Above the elbow motor of a robot arm sits a plate that takes the end of the cable conduit. Two identical supports, one on each side, carry it. Design the support; 800 a year.

Datum: y outward from the motor's axis, z up from the casting's posts, x along the arm from the support's middle.
- Posts: M5 threads at x = ±12, y = 73, z = 0. The cover's inside is at y = 81 there, and at about 70 higher up.
- Plate: underside at z = 187, M5 threads at x = ±12, y = 45.
- Motor: 40 mm to its side face, up to z = 112.
- A circuit board, 44 x 60, must hang on the inner side above the motor, on M3 pillars, 10 mm high, at 36 x 52.

Conduit and cables pull with up to 50 N sideways on the pair as the arm swings. Screws must be reachable with a straight key.

The lower screws lie further out than the upper ones, so the support is a Z: a foot turned outward, an upright leg and a top flange turned inward. The leg's outer face is at y = 60, 13 mm from the foot's screws and, inside, 12 mm from the flange's, so a straight key reaches both while the board is off. On its pillars the board stands at y = 45 to 47, right under the flange's screws, so these are tightened before it is mounted.

It is laser cut from 3 mm S235, bent twice with a 3 mm inner radius, and zinc plated. The width is 44 mm, as the board's. Four 3.4 mm holes at 36 x 52 are centred at z = 145 in the leg, which keeps the board above the motor.

The pair acts as a frame. 50 N sideways bends each leg with 25 x 187 / 2 = 2,340 N mm. On a section of 44 x 3² / 6 = 66 mm³ that is 35 MPa, and the top moves about 0.7 mm, which a cable support can bear. Both sides use the same piece, board holes included.

CAD program (CadQuery, mm):

```python
"""Harness bracket."""

import cadquery as cq

CLEAR = {3: 3.4, 4: 4.5, 5: 5.5, 6: 6.6, 8: 9}
ROOF_Z = 256
BRACKET_W = 44
BRACKET_T = 3
BRACKET_Z = 56
BRACKET_SCREWS = 24
BRACKET_LEG, BRACKET_FOOT, BRACKET_TOP, BRACKET_FOOT_HOLE, BRACKET_TOP_HOLE = 60, 79, 37, 73, 45
DECK_T = 8
DECK_BOSS = (64, 6)
DECK_TOP = ROOF_Z + 1
BRACKET_H = DECK_TOP - DECK_BOSS[1] - DECK_T - BRACKET_Z
BOARD_HOLES = (36, 52)
BOARD_Z = 145


def bracket_leg_plane():
    """The inner face of the harness bracket's leg, at the board's middle."""
    return cq.Plane((0, BRACKET_LEG - BRACKET_T, BOARD_Z), (1, 0, 0), (0, -1, 0))


def bend(y, z):
    """Selects the edge across the bracket at (y, z)."""
    return cq.selectors.NearestToPointSelector((0, y, z))


t, leg, top = BRACKET_T, BRACKET_LEG, BRACKET_H
section = [(BRACKET_FOOT, 0), (BRACKET_FOOT, t), (leg, t), (leg, top), (BRACKET_TOP, top), (BRACKET_TOP, top - t), (leg - t, top - t), (leg - t, 0)]
screws = [(side * BRACKET_SCREWS / 2, y) for y in (BRACKET_FOOT_HOLE, BRACKET_TOP_HOLE) for side in (1, -1)]

bracket = (
    cq.Workplane("YZ")
    .polyline(section)
    .close()
    .extrude(BRACKET_W / 2, both=True)
    .edges(bend(leg, t) + bend(leg - t, top - t))
    .fillet(t)
    .edges(bend(leg, top) + bend(leg - t, 0))
    .fillet(2 * t)
)
bracket = bracket.cut(cq.Workplane("XY").pushPoints(screws).circle(CLEAR[5] / 2).extrude(top))
bracket = bracket.cut(cq.Workplane(bracket_leg_plane()).rarray(*BOARD_HOLES, 2, 2).circle(CLEAR[3] / 2).extrude(-t))

result = bracket
```
